A drone engine's flywheel doubles as its cooling fan, and your part is the pan that encloses it from below. Zero is the underside of the cover above, on the crank axis.

The flywheel is 124 mm across and turns anticlockwise from above at 7,500 rpm. Its vanes reach down to −28.7 mm and draw air in through a 76 mm eye underneath, about 0.04 m³/s. The air leaves upward through two openings in the cover, 41 × 26 mm, centred at x = ±89.5. To tighten its belt the engine slides up to 2.5 mm either way, and the flywheel with it; the cover stays put.

The cover is flat, and its edge runs 1.3 mm outside this line: a 66.5 mm radius that opens into an arm with corners at (−64, 57), (−112, 16) and (−112, −15), repeated half a turn round. It has M3 threads at (71, 22.5) and (92, −41), and half a turn from each.

No finger may reach the vanes, and a 30 N push by hand mustn't touch them. Stay above −50 mm. Forty a year.

Forty curved, thin-walled pans a year don't pay for a mould, so this one is printed in PA12 with 1.3 mm walls. It follows the cover's outline and leaves 4.5 mm round the flywheel, and still 2 mm when the engine is at the end of its slide. Under each outlet the floor ramps up and turns the air toward the opening.

The inlet matches the 76 mm eye. Seven ring-shaped slots, 3.5 mm wide, leave about 2,980 mm² open, so the air enters at 0.04 / 0.00298 = 13 m/s. Three slots of 7.5 mm would bring that down to 12 m/s, but let a slim fingertip through: the vanes are 9 mm behind the grille's face, where ISO 13857 asks for 20 mm with slots that wide. For slots of up to 4 mm it asks for only 2 mm, and 3.5 mm leaves room for the print's tolerance.

The floor is only 2 mm under the vanes, so stiffness matters more than strength. The grille's bars and rings are 7 mm deep, and the bars run on under the floor as ribs, with one more ring at 52 mm radius. Whether that holds off a 30 N push is to be tested on the first print. Four 2 mm ears take the screws. The one at (71, 22.5) and its twin half a turn round run into the wall at their full width of 13 mm; plain round ears would overlap it by only 0.3 mm there, and hang on necks 3.9 mm wide. The cover's ears above these two have such necks, only 1.3 mm thick, so its designer is asked to widen them to 13 mm as well.

The part in FreeCAD (millimetres):

```python
"""Fan guard. The pan round the flywheel. Ribs keep the floor off the vanes when a hand presses on it. The cover's underside is at z = -9.3 here."""

import FreeCAD as App
import Part
from FreeCAD import Vector
from math import acos, atan2, cos, hypot, pi, sin, sqrt

CLEAR = {2: 2.4, 3: 3.4, 4: 4.5, 5: 5.5, 6: 6.6, 10: 10.5}  # clearance holes
UP = Vector(0, 0, 1)
DOWN = Vector(0, 0, -1)
PLATE = 8
FLYWHEEL_D = 124
FAN_EYE = 76
FAN_R, FAN_T, FAN_FLOOR, FAN_RAMP = 66.5, 1.3, -40, (70, -15)  # the pan's inside radius, wall and floor; each ramp's foot in x and its top in z
GRILLE_BAR, GRILLE_RING, GRILLE_H, FLOOR_RIB_R = 2, 1.5, 7, 52  # the inlet's bars run on under the floor as ribs, with one more ring under the vanes
GRILLE_SLOT, GRILLE_SLOTS = 3.5, 7  # width and number; too narrow for a fingertip
VOLUTE = [(-64, 57), (-112, 16), (-112, -15)]  # corners of each of its two arms
FAN_EARS = [(s * x, s * y) for x, y in ((71, 22.5), (92, -41)) for s in (-1, 1)]


def polar(r, angle):
    return Vector(r * cos(angle), r * sin(angle), 0)


def rods(d, length, ats, z):
    """Cylinders that hang down from z."""
    return [Part.makeCylinder(d / 2, length, Vector(x, y, z), DOWN) for x, y in ats]


def ring(inner, outer, height):
    """A ring that reaches down from the top of the floor."""
    base = Vector(0, 0, FAN_FLOOR - height)
    return Part.makeCylinder(outer, height, base).cut(Part.makeCylinder(inner, height, base))


def fan_plan(wall=0):
    """A circle round the flywheel that opens, the way it turns, into an arm under each outlet."""
    (x, y), tongue = VOLUTE[0], VOLUTE[-1][1]
    start = atan2(y, x) - acos(FAN_R / hypot(x, y))
    fillet = 4

    # the directions in which the arm's straight sides face
    ways = [start]
    ways += [atan2(x0 - x1, y1 - y0) for (x0, y0), (x1, y1) in zip(VOLUTE, VOLUTE[1:])]
    ways += [1.5 * pi]

    # centre, radius (negative where hollow), first and last angle of each arc
    arcs = []
    for (x, y), a, b in zip(VOLUTE, ways, ways[1:]):
        centre = Vector(x, y, 0) - polar(fillet / cos((b - a) / 2), (a + b) / 2)
        arcs.append((centre, fillet, a, b))
    y = tongue - fillet
    x = -sqrt((FAN_R + fillet) ** 2 - y ** 2)
    meet = atan2(y, x) + 2 * pi
    arcs.append((Vector(x, y, 0), -fillet, ways[-1], meet))
    arcs.append((Vector(0, 0, 0), FAN_R, meet, start + pi))

    edges = []
    last = polar(FAN_R + wall, start)
    for s in (1, -1):
        for centre, r, a, b in arcs:
            p, q, end = [(centre + polar(r + wall, t)) * s for t in (a, (a + b) / 2, b)]
            if (p - last).Length > 1e-6:
                edges.append(Part.LineSegment(last, p).toShape())
            edges.append(Part.Arc(p, q, end).toShape())
            last = end
    return Part.Face(Part.Wire(edges))


FAN_SPLIT, FAN_EAR_D, FAN_EAR_T = -PLATE - FAN_T, 13, 2


def fan_form(wall=0):
    """The room round the flywheel, or with a wall its outside; the floor rises toward each outlet."""
    end, (foot, top) = wall - VOLUTE[-1][0], FAN_RAMP
    half = [(foot + wall / 2, FAN_FLOOR - wall), (end, top - wall / 2), (end, FAN_SPLIT)]
    plan = fan_plan(wall).translated(Vector(0, 0, FAN_FLOOR - wall))
    form = plan.extrude(UP * (FAN_SPLIT - FAN_FLOOR + wall))
    points = [Vector(x, FLYWHEEL_D, z) for x, z in half + [(-x, z) for x, z in half[::-1]]]
    side = Part.Face(Part.makePolygon(points + points[:1]))
    return form.common(side.extrude(Vector(0, -2 * FLYWHEEL_D, 0))).removeSplitter()


radii = [FAN_EYE / 2 - k * (GRILLE_SLOT + GRILLE_RING) for k in range(GRILLE_SLOTS)]

ears = rods(FAN_EAR_D, FAN_EAR_T, FAN_EARS, FAN_SPLIT)
for x, y in FAN_EARS[:2]:  # brings the first two ears into the wall at full width; what stands inside is cut away next
    ears.append(Part.makeBox(FAN_EAR_D, abs(y), FAN_EAR_T, Vector(x - FAN_EAR_D / 2, min(y, 0), FAN_SPLIT - FAN_EAR_T)))
guard = fan_form(FAN_T).multiFuse(ears).removeSplitter()
guard = guard.cut(fan_form())

guard = guard.cut([ring(r - GRILLE_SLOT, r, FAN_T) for r in radii])

ribs = [ring(r, r + GRILLE_RING, GRILLE_H) for r in (FLOOR_RIB_R, *radii)]
bar = Part.makeBox(2 * FAN_R, GRILLE_BAR, GRILLE_H, Vector(-FAN_R, -GRILLE_BAR / 2, FAN_FLOOR - GRILLE_H))
bars = [bar.rotated(Vector(0, 0, 0), UP, angle) for angle in (0, 120, 240)]
grille = bars[0].multiFuse(bars[1:] + ribs).removeSplitter()
guard = guard.fuse(grille).removeSplitter()

guard = guard.cut(rods(CLEAR[3], FAN_EAR_T, FAN_EARS, FAN_SPLIT))

result = guard.removeSplitter()
Part.show(result)
```
